A robot's forearm is an aluminium tube of 84 mm outside diameter and 3 mm wall, and this part joins its elbow end to a larger casting. From the casting's end face, taken as zero, its neck has a bore of 104 mm, 10 mm deep, and an outside of 113 mm; 24 countersunk M3 screws, evenly spaced, point inward through it 4.5 mm from the face, and a notch for a 3 mm pin, 5 mm deep from the face and midway between two screws, fixes the angle. The tube's square-cut end lies 56 mm on the other side, a rubber band covers the neck and the next 10 mm at the same 113 mm diameter, and the casting's skin is 116 mm. A cable bundle runs through the middle, a power failure can bend the joint with up to 265 N m, and 600 are needed a year.

The part must weld to the tube and carry threads, so it is 6061 like the tube, turned from hollow bar.

On the casting's side a 103.98 mm spigot, 9 mm long, fills the neck. Its wall is 8 mm, which gives the M3 screws ample thread, and a 3 mm dowel hole clocks it. Next come the 10 mm seat for the band and a 6 mm rim at the casting's 116 mm.

From there a hollow curve of 58 mm radius leads down to 84 mm and runs out tangent to the tube, so there is no notch beside the weld. Inside, the bore narrows from 88 to 72 mm. The flare stays about 6 mm thick at the weld, twice the tube's wall, so the tube is the weaker section: 265 N m over 14,900 mm³ is 18 MPa.

A 77.7 mm plug reaches 8 mm into the tube and centres it for welding. The spigot is finished after welding, which removes the distortion.

CAD program (build123d, mm):

```python
"""Forearm elbow end."""

from dataclasses import dataclass
from functools import cache
from math import hypot, pi
from build123d import *

EDGE = 0.3  # lead-in chamfer of turned pieces
PILOT = 0.02
DOWEL_DEPTH = 8
CLOCK_PIN = 3
CLOCK_DEPTH = 5
CLOCK_Z = -3


@dataclass(frozen=True)
class Spindle:
    """Diameters of the motor shaft and of all that sits behind the motor"""
    name: str
    cable_bore: float
    tube: float
    shaft_bore: float
    collar: float
    collar_pcd: float
    seal_entry: float  # DIN 3760: the small end of the cone that opens the seal's lip
    seal: float
    front: tuple  # bearing: number, bore, outside, width
    back: tuple
    tail: tuple
    inner_seal: tuple  # shaft, outside, width
    brake_seat: float
    clutch: float
    catch: float
    ring_bore: float
    ring_eye: float  # where the code ring's face begins
    ring: float
    pole: float  # width of a pole of the master track, as the reader chip needs it
    track: float  # from the master track in to the nonius track, likewise
    ring_collar: float
    bulk: float  # mass of the small bought parts, against the main spindle's
    pillar_pcd: float
    board: float
    notch_r: float
    notches: int
    plug_r: float
    lead_slot: float
    tie_shift: float
    post: str

    solenoid_r = property(lambda s: s.catch / 2 + 2)
    pin_r = property(lambda s: s.catch / 2 + 0.3)  # an arm's flank meets the pin at its full width
    reader_r = property(lambda s: CODE_PAIRS * s.pole / pi - s.track / 2)  # midway between the two tracks


MAIN = Spindle("Main", cable_bore=21, tube=25, shaft_bore=26, collar=42, collar_pcd=36, seal_entry=38.5, seal=52,
               front=(6707, 35, 44, 5), back=(6706, 30, 37, 4), tail=(6705, 25, 32, 4), inner_seal=(30, 37, 4),
               brake_seat=38, clutch=48, catch=60,
               ring_bore=34, ring_eye=29, ring=46, pole=2, track=4, ring_collar=42, bulk=1,  # read by an iC-MU200
               pillar_pcd=80, board=92, notch_r=41, notches=3, plug_r=33.5, lead_slot=10, tie_shift=5, post="Tall tie post")
BAND_THICK = 1.5
BAND_SEAT = 1
RING_THICK = 1
PLATE = 4
SEAL_WIDTH = 4
PLATE_WEB = 1.5
BACK_WALL = 7
COLLAR_REACH = 8
SHAFT_TAIL = 8
HUB_FLANGE = 2.85
HUB_THICK = 5.5
HUB_LIP = 1
CODE_RING = 2
READ_GAP = 1.5
CODE_PAIRS = 32
CATCH_THICK = 1.5
WASHER = 0.61
CATCH_Z = HUB_FLANGE + WASHER
PACK_TOP = CATCH_Z + CATCH_THICK + WASHER
PILLAR = 15
POST_D = 5.5
BOARD_THICK = 1.6
TUBE_HEAD = 1.5
GROMMET_GRIP = 2.5


@dataclass(frozen=True)
class Module:
    """One size of joint: its skin first, then its gear and motor."""
    name: str
    d: float
    wall: float
    port_z: float
    port_x: float
    blend: float
    rim_z: float
    slant: float
    top_z: float
    tilt: float
    cap_edge: float
    cap_taper: float
    cap_pcd: float
    cap_screws: int
    neck: float
    spigot: float
    seam_screw: tuple  # thread, length
    screws: int  # round each seam: their friction alone bears a stop on the brake with the full load, as a torque or a bending moment
    gear_size: int
    gear: float
    gear_pcd: float
    gear_screw: tuple
    spline: float
    spline_pcd: float
    spline_grid: int  # equal divisions on which its screws stand
    spline_screw: tuple
    cam: float
    spline_z: float
    race_z: float
    gear_z: float
    ledge_bore: float
    stator: float
    air_gap: float
    stack: float
    end_turn: float
    spindle: Spindle
    gear_grams: float
    motor_grams: float
    motor_torque: float
    motor_amps: float
    brake_spring: tuple  # thickness, free height, height as set
    brake_torque: float  # at which the catch slips, as its nut is set
    rated: float
    peak: float
    speed: float

    neck_d = property(lambda m: m.d - 2 * BAND_THICK)
    land = property(lambda m: m.neck_d + 2 * RING_THICK)
    ledge_z = property(lambda m: m.gear_z + 2 * PLATE)
    ledge_top = property(lambda m: m.race_z + m.gear_screw[1] + 1)
    shaft_z = property(lambda m: m.gear_z - COLLAR_REACH)
    bearing_z = property(lambda m: m.gear_z + SEAL_WIDTH + PLATE_WEB)
    rotor_z = property(lambda m: m.bearing_z + m.spindle.front[3])
    stack_z = property(lambda m: m.rotor_z + 1 + m.end_turn)
    wall_z = property(lambda m: m.stack_z + m.stack + m.end_turn + 1.5)
    back_z = property(lambda m: m.wall_z + BACK_WALL)
    nut_z = property(lambda m: m.back_z + PACK_TOP + m.brake_spring[2])
    shaft_end = property(lambda m: m.back_z + SHAFT_TAIL)
    seal_floor = property(lambda m: m.spline_z - m.spindle.inner_seal[2])
    band_seat = property(lambda m: m.d - 2 * BAND_SEAT)
    board_top = property(lambda m: m.back_z + PILLAR + BOARD_THICK)
    encoder_z = property(lambda m: m.board_top + READ_GAP)
    tube_end = property(lambda m: m.encoder_z + CODE_RING + HUB_THICK - HUB_LIP)
    tube_mouth = property(lambda m: m.tube_end + HUB_LIP + GROMMET_GRIP)
    tube_nose = property(lambda m: -m.neck - TUBE_HEAD - GROMMET_GRIP)
    carrier = property(lambda m: m.stator + 5)
    lead_r = property(lambda m: (m.stator - m.spindle.lead_slot) / 2 - 1)
    post_r = property(lambda m: (m.carrier - POST_D) / 2)


ELBOW = Module("Elbow", d=116, wall=4.5, port_z=59, port_x=80, blend=8, rim_z=100, slant=17, top_z=125, tilt=5,
               cap_edge=8, cap_taper=1.5, cap_pcd=103, cap_screws=3, neck=9, spigot=104, seam_screw=(3, 10), screws=24,
               gear_size=25, gear=110, gear_pcd=102, gear_screw=(4, 35), spline=85, spline_pcd=77, spline_grid=16, spline_screw=(4, 12),
               cam=62, spline_z=-2, race_z=13, gear_z=32, ledge_bore=93, stator=85, air_gap=56, stack=16, end_turn=4.5,
               spindle=MAIN, gear_grams=1440, motor_grams=560, motor_torque=1.8, motor_amps=9,
               brake_spring=(0.65, 1.45, 1.15), brake_torque=1.65, rated=140, peak=204, speed=150)
FORE_TUBE = 84
FORE_WALL = 3
WELD_SPIGOT = 8


@dataclass(frozen=True)
class TubeEnd:
    """A flared end of an arm tube: z runs from the port's face into the tube."""
    name: str
    port: Module
    d: float
    spigot: float
    neck: float
    rim: float
    length: float
    flare: float
    tube: float
    wall: float


FORE_END = TubeEnd("Forearm elbow", ELBOW, ELBOW.d, ELBOW.spigot, 10, 6, 56, 58, FORE_TUBE, FORE_WALL)


def eased(loop):
    """A half section, (diameter, z) counter-clockwise, with a lead-in on each square outer corner.
    A third number is the radius of a hollow arc that ends at that point."""
    out = []
    for before, here, after in zip(loop[-1:] + loop[:-1], loop, loop[1:] + loop[:1]):
        a = ((here[0] - before[0]) / 2, here[1] - before[1])
        b = ((after[0] - here[0]) / 2, after[1] - here[1])
        la, lb = hypot(*a), hypot(*b)
        if here[0] and a[0] * b[1] - a[1] * b[0] > 0.999 * la * lb and min(la, lb) > 2.6 * EDGE:
            out += [(here[0] - 2 * EDGE * a[0] / la, here[1] - EDGE * a[1] / la),
                    (here[0] + 2 * EDGE * b[0] / lb, here[1] + EDGE * b[1] / lb)]
        else:
            out.append(here)
    return out


def half_section(loop):
    with BuildSketch(Plane.XZ) as sketch:
        with BuildLine():
            for a, b in zip(loop, loop[1:] + loop[:1]):
                if len(b) > 2:
                    RadiusArc((a[0] / 2, a[1]), (b[0] / 2, b[1]), b[2])
                else:
                    Line((a[0] / 2, a[1]), (b[0] / 2, b[1]))
        make_face()
    return sketch.sketch


def turned(loop):
    with BuildPart() as part:
        revolve(half_section(loop), Axis.Z)
    return part.part


@cache
def reamed(d, depth=DOWEL_DEPTH, spare=1):
    """A blind dowel hole, drilled by `spare` deeper than it is reamed."""
    core, deep = d - 0.2, depth + spare
    return turned([(0, -deep - 0.3 * core), (core, -deep), (core, -depth), (d, -depth), (d, EDGE), (0, EDGE)])


def around(pcd, count, z=0, start=0):
    return [Rot(0, 0, start + 360 * k / count) * Pos(pcd / 2, 0, z) for k in range(count)]


def facing_x(x, z):
    """A frame at (x, 0, z) whose z points along +x."""
    return Location(Plane((x, 0, z), x_dir=(0, 0, 1), z_dir=(1, 0, 0)))


def radial(m, d):
    """The seam screws' places round a neck or spigot of diameter d that ends at z = 0."""
    return [at * facing_x(0, 0) for at in around(d, m.screws, -m.neck / 2, 180 / m.screws)]


def seam_dowel(spigot):
    """The pin in a spigot that clocks its seam."""
    return facing_x(spigot / 2, CLOCK_Z)


def tube_end_loop(e):
    inner, mouth, plug, neck = e.tube - 2 * e.wall - 6, e.spigot - 16, e.tube - 2 * e.wall - 0.3, e.d - 2 * BAND_THICK
    through = [(inner, e.length + WELD_SPIGOT), (inner, e.length - 6), (mouth, e.neck / 2)]
    return eased([(mouth, -e.port.neck), (e.spigot - PILOT, -e.port.neck), (e.spigot - PILOT, 0), (neck, 0), (neck, e.neck), (e.d, e.neck),
                  (e.d, e.neck + e.rim), (e.tube, e.length, e.flare), (plug, e.length), (plug, e.length + WELD_SPIGOT), *through])


e = FORE_END

with BuildPart() as part:
    revolve(half_section(tube_end_loop(e)), Axis.Z)
    with Locations(radial(e.port, e.spigot)):
        Hole(e.port.seam_screw[0] / 2, 10)
    with Locations(seam_dowel(e.spigot)):
        add(reamed(CLOCK_PIN, CLOCK_DEPTH, 0.5), mode=Mode.SUBTRACT)

result = part.part
```
